Inside each track loop of a pool robot the wheels and axle screws lie open. A cover must keep hands and debris out and take knocks from pool walls and parcel handling without touching the wheels.

- Datum: the rear axle; s runs toward the front axle, 340 mm away; v is square to it; x is measured from the robot's middle.
- The running track's inner face has a radius of 31.8 mm at the rear and 64.8 mm at the front, with straight runs between.
- Wheel faces reach x 199.5, the screw heads on the axles x 202.3. The front screw holds a fixed disc, 38 mm across, with its face at x 198.8. The rear screw turns with its wheel, and its head reaches x 201.0.
- The hull offers four sockets at s 108, v ±20 and s 243, v ±33. They are 8.6 mm wide at the mouth (x 186) and 8.2 mm at a shoulder (x 172).
- Its wall at x 158 has two slots on v 0, at s 88 and 262, each 15 mm long and with a tooth 6 mm wide on the edge away from the other slot. The wall's inner face is near x 154.
- No tools for fitting. The robot may be 460 mm wide.
- Sun, pool water; 60,000 a year, both sides alike.

The outline follows the track at a constant 1.7 mm, close enough to keep most debris out and clear of a running belt. The face domes to x 208, and its inside, but for the rear rest described below, stays more than 3 mm off the axle screws.

Knocks have to reach the hull, so four hollow pegs run 28 mm inward from the wheels' plane and stand on the sockets' shoulders. They also place the cover. Two blades, 15 mm wide and 2.9 mm thick at the root, only hold it on: each has a window that snaps over the tooth in its slot, and a sloped tip to lead it in. Long blades bend easily for that snap.

The pegs alone don't protect the ends. These reach 160 mm past the front pegs and 138 mm past the rear ones, and the 2.3 mm dome is soft there: with pegs only, less than 3 N over the front axle closes the 1.5 mm gap between the rim's front end and the wheel. So the inside has a rest over each axle: in front a ring 28 mm across that ends at x 199.3, 0.5 mm off the fixed disc, and at the rear two crossed ribs, 8 mm long, that end at x 201.8, 0.8 mm off the screw head. That head turns, but the ribs meet it only in a knock and within 3 mm of the axis, where even 100 N brakes the wheel by less than 0.1 N m.

A knock over an axle leaves the rim off the wheel. Reckoned as a beam held at the pegs, the rim's front end has moved 0.5 x (1 + 1.5 x 63 / 97) = 1.0 mm when the ring touches, and its rear end 0.8 x (1 + 1.5 x 30 / 108) = 1.1 mm when the ribs do, of 1.5 mm each. One weak spot stays, the edge of the face round each rest: a small object that strikes the very end, past the rest, or the edge above or below the rest, can still press the rim on the wheel. The first mouldings should be pressed at all these places to see what force it takes.

Ribs between the pegs and between the blades stiffen the thin dome. It is moulded in ASA with the show face in the cavity, and two slides open the windows. The layout is symmetrical about v 0, so one part serves both sides.

CAD program (CadQuery, mm):

```python
"""Side cover. X is s and Y is v, from the rear axle; Z points outward, and Z = 0 is at x 200."""

import math
import cadquery as cq

REAR_Z = 44  # height of the rear axle above the floor
FRONT_Y, FRONT_Z = 339, 70
TRACK_PITCH = 10.35
TRACK_BAND = 3
FRONT_TEETH, REAR_TEETH = 40, 20
END_TENSION = 1
FRONT_R, REAR_R = (n * TRACK_PITCH / (2 * math.pi) for n in (FRONT_TEETH, REAR_TEETH))  # at the middle of the band
WHEELBASE = math.hypot(FRONT_Y, FRONT_Z - REAR_Z)
COVER_PEGS = [(s, k * v) for s, v in ((108, 20), (243, 33)) for k in (1, -1)]
COVER_CLIPS = ((88, -1), (262, 1))
PEG_X = 172
COVER_X = 200
DISC_X, HEAD_X = 198.8, 201  # faces of the fixed disc on the front axle and of the screw head on the rear one


def polar(r, degrees, x=0):
    return x + r * math.cos(math.radians(degrees)), r * math.sin(math.radians(degrees))


def stacked(*levels):
    """A ruled loft through (wire, z) levels."""
    return cq.Workplane(obj=cq.Solid.makeLoft([wire.moved(cq.Location((0, 0, z))) for wire, z in levels], True))


def teardrop(more):
    """The track's pitch line, or a line so much outside it, about the rear axle."""
    turn = 90 + math.degrees(math.asin((FRONT_R - REAR_R) / WHEELBASE))

    def rear(a):
        return polar(REAR_R + more, a)

    def front(a):
        return polar(FRONT_R + more, a, WHEELBASE)

    return (
        cq.Workplane("XY")
        .moveTo(*rear(180))
        .threePointArc(rear(150), rear(turn))
        .lineTo(*front(turn))
        .threePointArc(front(0), front(-turn))
        .lineTo(*rear(-turn))
        .threePointArc(rear(-150), rear(180))
        .close()
        .val()
    )


def cover_clip(s, way):
    """Its plane has X toward the tooth that it catches on."""
    return cq.Plane((s, 0, 0), (way, 0, 0), (0, 0, 1))


rim, crown = -TRACK_BAND / 2 - END_TENSION - 0.3, 8
cover = stacked((teardrop(rim), 1), (teardrop(rim - 0.05), 3.6), (teardrop(rim - 2.5), 4.4), (teardrop(rim - 9.5), crown))
cover = cover.cut(stacked((teardrop(rim - 2.2), 0.5), (teardrop(rim - 2.3), 2), (teardrop(rim - 10), crown - 2.3)))

peg_end = PEG_X - COVER_X
cover = cover.union(
    cq.Workplane("XY", origin=(0, 0, crown - 1.5))
    .pushPoints(COVER_PEGS)
    .circle(9 / 2)
    .extrude(peg_end - (crown - 1.5), taper=0.8)
)

inside = cq.Workplane("XY", origin=(0, 0, crown - 2))
(a, u), _, (b, v), _ = COVER_PEGS
for k in (1, -1):
    cover = cover.union(
        cq.Workplane("XY", origin=(0, 0, crown - 2))
        .polyline([(a + 4, k * u - 0.8), (b - 4, k * v - 0.8), (b - 4, k * v + 0.8), (a + 4, k * u + 0.8)])
        .close()
        .extrude(-(crown - 2), taper=0.6)
    )
cover = cover.union(
    cq.Workplane("XY", origin=((COVER_CLIPS[1][0] + COVER_CLIPS[0][0]) / 2, 0, crown - 2))
    .rect(COVER_CLIPS[1][0] - COVER_CLIPS[0][0], 1.6)
    .extrude(-(crown - 2), taper=0.6)
)

# Rests over the axles stop the dome before its rim meets the wheels: a ring in front, crossed ribs at the rear
disc_rest, head_rest = DISC_X + 0.5 - COVER_X, HEAD_X + 0.8 - COVER_X
cover = cover.union(
    cq.Workplane("XZ", origin=(WHEELBASE, 0, 0))
    .polyline([(12.4, crown - 2), (14, crown - 2), (13.93, disc_rest), (12.47, disc_rest)])
    .close()
    .revolve(360, (0, 0), (0, 1))
)
for w, h in ((8, 1.6), (1.6, 8)):  # too thick to drop into the screw's recess
    cover = cover.union(
        cq.Workplane("XY", origin=(0, 0, crown - 2)).rect(w, h).extrude(head_rest - (crown - 2), taper=0.6)
    )

cover = cover.cut(
    cq.Workplane("XY", origin=(0, 0, peg_end))
    .pushPoints(COVER_PEGS)
    .circle(5.6 / 2)
    .extrude(crown - 2.6 - peg_end, taper=0.8)
)

clip = (
    cq.Workplane("XY", origin=(0.1, 0, crown - 2))
    .rect(2.9, 15)
    .extrude(-52 - (crown - 2), taper=0.52)
    .cut(cq.Workplane("XZ").polyline([(1.5, -48.5), (-0.3, -52.1), (1.5, -52.1)]).close().extrude(9, both=True))
    .cut(cq.Workplane("XY", origin=(0, 0, -46.6)).box(6, 6.6, 5.1, centered=(True, True, False)))
)
for spot in COVER_CLIPS:
    cover = cover.union(cq.Workplane(obj=clip.val().moved(cq.Location(cover_clip(*spot)))))

result = cover
```
